Heights count from the centre of a valve's ball: the cover wanted here closes the body's Ø126 recess, whose floor is at 80 and rim at 84, on six M10 studs on Ø140, and carries an actuator with an ISO 5211 F10 face at 155 (four M10 on Ø102, recess Ø70 × 3). It bears on the recess's floor between the body's Ø113 bore and a groove that starts at Ø119.75, whose O-ring seals against it. It holds a bush Ø60 × 20 for the ball's Ø55 journal, which ends at 70, and passes a Ø22 stem whose Ø30 collar ends at 78 under a 2 mm washer. Packing of Ø32 fills 101 to 117, with springs above it to 126 and a gland, Ø36 from 133.5 up, to 140.5 on two M8 screws 60 apart, to be tightened with the actuator in place. It sees 16 bar, which lifts it with 20 kN, and 425 N m from the actuator.

Cover, packing box and actuator mount could be separate pieces, but then a bolted bracket would sit between stem and actuator and need lining up. I cast them as one in 304 by the lost-wax process, then turn the bores and mill the faces.

A Ø72 boss hangs below the flange and leaves 6 mm round the bush. Above it a Ø48 neck holds the packing bore, 29 deep. An open trough, 27 wide inside, crosses the neck and runs up through the pad, so a spanner reaches both gland screws under the actuator. The two halves of the pad together measure 94 square and are 15 thick, with a Ø69.9 pilot.

Six studs at 25 N m give 75 kN. Less the 20 kN of pressure, friction at about 58 mm radius and 0.15 holds 480 N m, more than the actuator's 425. The trough's 5 mm walls feed the thick pad poorly, so the first casting must be checked for voids.

The model, in build123d:

```python
"""Bonnet."""

import math
from build123d import *

BLEND = 4
PILOT_PLAY = 0.1
EDGE_BREAK = 0.5
BONNET_UNDER, BONNET_TOP = 87, 102
BONNET_PCD = 140
BONNET_M = 10
LOBE_R, SIDE_HOLLOW = 11, 2.5
BONNET_SPIGOT_D, BONNET_RECESS = 126, 80  # nuts at 25 N m; the joint then holds 480 N m by friction
YOKE_D, YOKE_POCKET_D, YOKE_FILLET, PAD_FILLET = 48, 38, 2, 3
TROUGH_W, TROUGH_IN, TROUGH_UNDER, TROUGH_FLOOR = 37, 27, 122, 130
PAD_W, PAD_R, PAD_UNDER, PAD_TOP = 94, 11, 140, 155
F10_PCD = 102
F10_M = 10
F10_PILOT = 70
F10_RECESS = 3
PILOT_TOP = PAD_TOP + F10_RECESS - 0.5
HEAD_END = 70
HEAD_BUSH_D = 60
HEAD_BUSH_L = 20
THRUST_T = 2
BONNET_BOSS_D = 72
BONNET_BOSS_Z = HEAD_END - HEAD_BUSH_L + 1
STEM_D = 22
STEM_COLLAR_D = 30
STEM_SHOULDER = 78
PACKING_D = 32
PACKING_Z = 101
STEM_BORE = STEM_D + 0.3
COLLAR_BORE = STEM_COLLAR_D + 1
GLAND_SPAN = 60
GLAND_M = 8
CLEARANCE = {3: 3.4, 4: 4.5, 5: 5.5, 6: 6.6, 8: 9, 10: 11, 16: 17.5}
ROOT_FILLET = 1.5
UP = (Align.CENTER, Align.CENTER, Align.MIN)
CUT = Mode.SUBTRACT


def disc(d, z0, z1, mode=Mode.ADD):
    """A round boss, or with CUT a hole, between two heights."""
    with Locations((0, 0, min(z0, z1))):
        Cylinder(d / 2, abs(z1 - z0), align=UP, mode=mode)


def level(builder, z):
    """The edges that lie at one height."""
    return builder.edges().filter_by(lambda e: all(abs((e @ t).Z - z) < 0.01 for t in (0, 0.5, 1)))


def border(builder, at, axis=Axis.Z):
    """The outer edges of the flat faces that lie across an axis at one place."""
    return ShapeList(edge for face in builder.faces().filter_by(axis).filter_by_position(axis, at - 0.01, at + 0.01) for edge in face.outer_wire().edges())


def circles(builder, d):
    return builder.edges().filter_by(GeomType.CIRCLE).filter_by(lambda e: abs(e.radius - d / 2) < 0.01)


def polar(r, angle):
    return r * math.cos(math.radians(angle)), r * math.sin(math.radians(angle))


def on_circle(pcd, count, start):
    return [Pos(*polar(pcd / 2, start + k * 360 / count)) for k in range(count)]


BONNET_STUDS = on_circle(BONNET_PCD, 6, 30)
F10_HOLES = on_circle(F10_PCD, 4, 45)
GLAND_SCREWS = on_circle(GLAND_SPAN, 2, 90)


def bonnet_outline():
    """Six rounded corners round the studs, with slightly hollow sides."""
    corner = BONNET_PCD / 2 + LOBE_R + 2.8
    side = BONNET_PCD / 2 * math.cos(math.radians(30)) + LOBE_R - SIDE_HOLLOW
    with BuildSketch() as outline:
        with BuildLine():
            for angle in range(0, 360, 60):
                ThreePointArc(polar(corner, angle - 30), polar(side, angle), polar(corner, angle + 30))
        make_face()
        fillet(outline.vertices(), LOBE_R)
    return outline.sketch


with BuildPart() as bonnet:
    extrude(Pos(0, 0, BONNET_UNDER) * bonnet_outline(), BONNET_TOP - BONNET_UNDER)
    fillet(bonnet.edges().group_by(Axis.Z)[-1], 1)
    disc(YOKE_D, BONNET_TOP, PAD_UNDER)
    fillet(circles(bonnet, YOKE_D).sort_by(Axis.Z)[0], BLEND)
    with BuildSketch(Plane.XZ) as trough:
        with Locations((0, TROUGH_UNDER)):
            Rectangle(TROUGH_W, PAD_UNDER - TROUGH_UNDER, align=(Align.CENTER, Align.MIN))
        fillet(trough.vertices().group_by(Axis.Y)[0], BLEND)
    extrude(amount=PAD_W / 2, both=True)
    fillet(bonnet.edges(Select.NEW).filter_by(lambda e: e.center().Z < PAD_UNDER - 1), ROOT_FILLET)
    with BuildSketch(Plane.XY.offset(PAD_UNDER)):
        RectangleRounded(PAD_W, PAD_W, PAD_R)
    extrude(amount=PAD_TOP - PAD_UNDER)
    fillet(bonnet.edges().filter_by_position(Axis.Z, PAD_UNDER - 0.1, PAD_UNDER + 0.1).filter_by(lambda e: abs(e.center().X) < YOKE_D / 2 + 1), PAD_FILLET)
    chamfer(border(bonnet, BONNET_UNDER) + border(bonnet, PAD_TOP), EDGE_BREAK)
    disc(F10_PILOT - PILOT_PLAY, PAD_TOP, PILOT_TOP)
    chamfer(level(bonnet, PILOT_TOP), EDGE_BREAK)
    with BuildSketch(Plane.XZ) as window:
        with Locations((0, TROUGH_FLOOR)):
            Rectangle(TROUGH_IN, PAD_W, align=(Align.CENTER, Align.MIN))
        fillet(window.vertices().group_by(Axis.Y)[0], YOKE_FILLET)
    extrude(amount=PAD_W / 2, both=True, mode=CUT)
    disc(BONNET_SPIGOT_D - PILOT_PLAY, BONNET_RECESS, BONNET_UNDER)
    disc(BONNET_BOSS_D, BONNET_BOSS_Z, BONNET_UNDER)
    fillet(circles(bonnet, BONNET_BOSS_D).sort_by(Axis.Z)[-1], BLEND)
    disc(HEAD_BUSH_D, BONNET_BOSS_Z, BONNET_BOSS_Z + HEAD_BUSH_L, CUT)
    disc(COLLAR_BORE, BONNET_BOSS_Z, STEM_SHOULDER + THRUST_T, CUT)
    disc(STEM_BORE, BONNET_BOSS_Z, PACKING_Z, CUT)
    disc(PACKING_D, PACKING_Z, TROUGH_FLOOR, CUT)
    with BuildPart(mode=CUT) as pocket:
        disc(YOKE_POCKET_D, TROUGH_FLOOR, PAD_TOP + F10_RECESS)
        fillet(level(pocket, TROUGH_FLOOR), ROOT_FILLET)
    chamfer([*[circles(bonnet, d).sort_by(Axis.Z)[0] for d in (HEAD_BUSH_D, STEM_BORE, BONNET_SPIGOT_D - PILOT_PLAY)], *circles(bonnet, PACKING_D).group_by(Axis.Z)[-1]], EDGE_BREAK)
    with Locations(*GLAND_SCREWS):
        disc(GLAND_M, TROUGH_UNDER, TROUGH_FLOOR, CUT)
    with Locations(*BONNET_STUDS):
        disc(CLEARANCE[BONNET_M], BONNET_UNDER, BONNET_TOP, CUT)
    with Locations(*F10_HOLES):
        disc(CLEARANCE[F10_M], PAD_UNDER, PAD_TOP, CUT)

result = bonnet.part
```
